The cover of a six-rotor drone's body keeps drizzle and sun off the electronics and comes off for service; 500 are needed a year. Taking the body's centre as datum, nose to -y and heights from the arms' plane, it closes on a tub whose rim, at 20 mm, lies 2.3 mm inside a sixteen-sided outline with corners at (±121.5, ±19), (±100, ±46), (±92.5, ±87) and (±36, ±119.5), and which carries a 3 mm foam gasket to be squeezed by a third. The tub offers M2.5 inserts at (±30, ±104) and (±85, ±46), at height -0.3 mm; 35 mm collars stand out round the arms at every 60 degrees from +x, a grille in the nose begins at -7 mm and runs down, and the tallest module, 40 x 60 mm at the centre, reaches 41 mm.

Sun and rain point to ASA, and 500 a year of a large faceted shell to injection moulding. The roof is 2.4 mm thick measured upright; square to its steepest flanks, which slope at 54 degrees, that leaves 2.4 x cos 54° = 1.4 mm, which ASA still fills. It rises well over the 41 mm module.

The gasket must not set how far the screws pull down. So eight columns reach from the roof to the tub's inserts and stop hard at -0.3 mm, while a ledge at 22 mm leaves the foam 2 mm. Each screw sits at the bottom of a 5 mm well on a 2.5 mm floor, so a short screw does. But the wells open upward to the rain and end inside the gasket, where only a bare screw head would keep the water out of the tub. So a soft silicone plug, a 12 mm length of 6 mm cord, is pressed 8 mm deep into each well's 5.7 mm mouth. The well narrows downward, so the plug is squeezed by at least 0.3 mm, and the 4 mm left outside serve to pull it when the cover comes off.

Outside the gasket a skirt hangs over the rim and sheds water. Its edge lies at 18 mm, half a millimetre above the arm collars, and dips to -4 mm at the nose, just above the grille. The roof's edges are rounded by 2 mm.

CAD program (FreeCAD, mm):

```python
"""Canopy."""

import math

import FreeCAD as App
import Part
from FreeCAD import Vector

DRAFT = 1
CLEAR = {2.5: 2.9, 3: 3.4, 4: 4.5}  # ISO 273 clearance holes
RIM = [(121.5, 19), (100, 46), (92.5, 87), (36, 119.5)]  # a quarter of the canopy's outline
BOSS_D = 8
SADDLE_TOP = -0.3
SKIRT_Z, LEDGE_Z = 18, 22
CANOPY_CORNER, CANOPY_EDGE = 4, 2
NOSE_Z, CHEEK_X = -4, 53
CANOPY_WALL, LIP_WALL, LEDGE_W = 2.4, 1.9, 4.6
ROOF = [  # y, crown height, then (x, height) of the spine's shoulder, the side ridge and its foot
    (-126, 21, (34, 21), (74, 28), (90, 27)),
    (-104, 36, (34, 35), (73, 36), (89, 31)),
    (-78, 47, (34, 45), (70, 43), (84, 34)),
    (-48, 56, (33, 54), (66, 50), (78, 36)),
    (-14, 61, (31, 60), (62, 56), (75, 38)),
    (20, 63, (28, 62), (58, 57), (75, 38)),
    (48, 61, (25, 60), (55, 54), (73, 37)),
    (70, 57, (22, 56), (53, 48), (70, 35)),
    (88, 49, (20, 48), (51, 39), (68, 33)),
    (106, 37, (19, 36), (50, 33), (68, 32)),
    (126, 29, (19, 29), (50, 29), (68, 29)),
]
EAVE = (130, 30)
ROOF_BLENDS = (0.85, 0.3, 0.8, 0.25, 0.1)  # where the roundings meet, between one corner of a section and the next
CANOPY_SCREWS = [(sx * x, sy * y) for x, y in ((30, 104), (85, 46)) for sx in (1, -1) for sy in (1, -1)]
WELL_D, WELL_FLOOR = 5, 2.5  # plugs of 6 mm silicone cord shut the wells' mouths


def lean(height, angle=DRAFT):
    return abs(height) * math.tan(math.radians(angle))


def all_round(quarter):
    """The whole outline from its first quarter."""
    half = quarter + [(-x, y) for x, y in reversed(quarter)]
    return half + [(-x, -y) for x, y in half]


def outline(points, corner=0):
    """A closed wire through the points, its corners rounded by the radius corner."""
    if not corner:
        return Part.makePolygon(points + points[:1])
    arcs = []
    for before, here, after in zip(points[-1:] + points, points, points[1:] + points[:1]):
        a, b = (before - here).normalize(), (after - here).normalize()
        half = a.getAngle(b) / 2
        setback = corner / math.tan(half)
        middle = here + (a + b).normalize() * (corner / math.sin(half) - corner)
        arcs.append((here + a * setback, middle, here + b * setback))
    edges = []
    for arc, following in zip(arcs, arcs[1:] + arcs[:1]):
        edges.append(Part.Arc(*arc).toShape())
        edges.append(Part.LineSegment(arc[2], following[0]).toShape())
    return Part.Wire(edges)


def posts(spots, d, root, tip, draft=DRAFT):
    """Round bosses, or holes, of diameter d at the tip; they widen upward to the root by their draft."""
    height = root - tip
    return Part.makeCompound(
        [Part.makeCone(d / 2, d / 2 + lean(height, draft), height, Vector(x, y, tip)) for x, y in spots]
    )


def rim(inset, z, corner=0):
    """The canopy's outline, drawn in by inset, at height z."""
    corners = [Vector(x, y, z) for x, y in all_round(RIM)]
    points = []
    for before, here, after in zip(corners[-1:] + corners, corners, corners[1:] + corners[:1]):
        a, b = (Vector(0, 0, 1).cross(edge.normalize()) for edge in (here - before, after - here))
        points.append(here + (a + b) * (inset / (1 + a.dot(b))))
    return outline(points, corner)


def bezier(points):
    curve = Part.BezierCurve()
    curve.setPoles(list(points))
    return curve.toShape()


def roof(drop=0):
    """All that lies under the canopy's top: a spine that narrows to the tail, a ridge each side, and flat wings."""
    sections = []
    for y, crown, *marks in ROOF:
        top, spine, ridge, foot, eave, ground = (
            Vector(x, y, z - drop) for x, z in ((0, crown), *marks, EAVE, (EAVE[0], NOSE_Z - 5))
        )
        valley = Vector((spine.x + ridge.x) / 2, y, ridge.z - (ridge.z - foot.z) / 10)
        corners = [top, spine, valley, ridge, foot, eave]
        blends = [a + (b - a) * share for a, b, share in zip(corners, corners[1:], ROOF_BLENDS)]
        right = [*zip(blends, corners[1:], blends[1:]), (blends[-1], eave), (eave, ground)]
        left = [[Vector(-p.x, y, p.z) for p in reversed(span)] for span in reversed(right)]
        spans = [*left, (left[-1][-1], top, blends[0]), *right, (ground, left[0][0])]
        sections.append(Part.Wire([bezier(span) for span in spans]))
    return Part.makeLoft(sections, True, False, False, 8)


def under_skirt(lift=0, reach=130):
    """All that lies under the canopy's edge, which dips at the nose."""
    nose_x = RIM[-1][0] + 1
    nose = [(-CHEEK_X, SKIRT_Z + lift), (-nose_x, NOSE_Z + lift), (nose_x, NOSE_Z + lift), (CHEEK_X, SKIRT_Z + lift)]
    block = Part.makeBox(2 * reach, 2 * reach, reach, Vector(-reach, -reach, SKIRT_Z + lift - reach))
    profile = Part.Face(outline([Vector(x, 0, z) for x, z in nose]))
    return block.cut(profile.extrude(Vector(0, -reach, 0)))


def canopy_room():
    room = Part.makeLoft([rim(LEDGE_W, LEDGE_Z - 1), rim(LEDGE_W + 1.5, 70)], True, True)
    room = room.common(roof(CANOPY_WALL))
    lip = Part.makeLoft([rim(LIP_WALL - 0.6, NOSE_Z - 2), rim(LIP_WALL, LEDGE_Z)], True, True)
    return room.fuse(lip)


def is_top(face):
    u0, u1, v0, v1 = face.ParameterRange
    return face.normalAt((u0 + u1) / 2, (v0 + v1) / 2).z > 0.4


canopy = Part.makeLoft(
    [rim(inset, z, CANOPY_CORNER) for inset, z in ((-0.5, NOSE_Z - 1), (0, LEDGE_Z), (12, 70))], True, True
)
canopy = canopy.common(roof())
top_edges = [edge for face in canopy.Faces if is_top(face) for edge in face.Edges]
canopy = canopy.makeFillet(
    CANOPY_EDGE, [edge for edge in top_edges if sum(edge.isSame(other) for other in top_edges) == 1]
)
canopy = canopy.cut(canopy_room())
canopy = canopy.cut(under_skirt())

bosses = posts(CANOPY_SCREWS, BOSS_D, 45, SADDLE_TOP, 0.6)
canopy = canopy.fuse(bosses.common(roof(CANOPY_WALL / 2)))

# screw wells
canopy = canopy.cut(posts(CANOPY_SCREWS, WELL_D, 45, SADDLE_TOP + WELL_FLOOR, 0.6))
canopy = canopy.cut(posts(CANOPY_SCREWS, CLEAR[2.5], SADDLE_TOP + WELL_FLOOR, SADDLE_TOP))

result = canopy
Part.show(result)
```
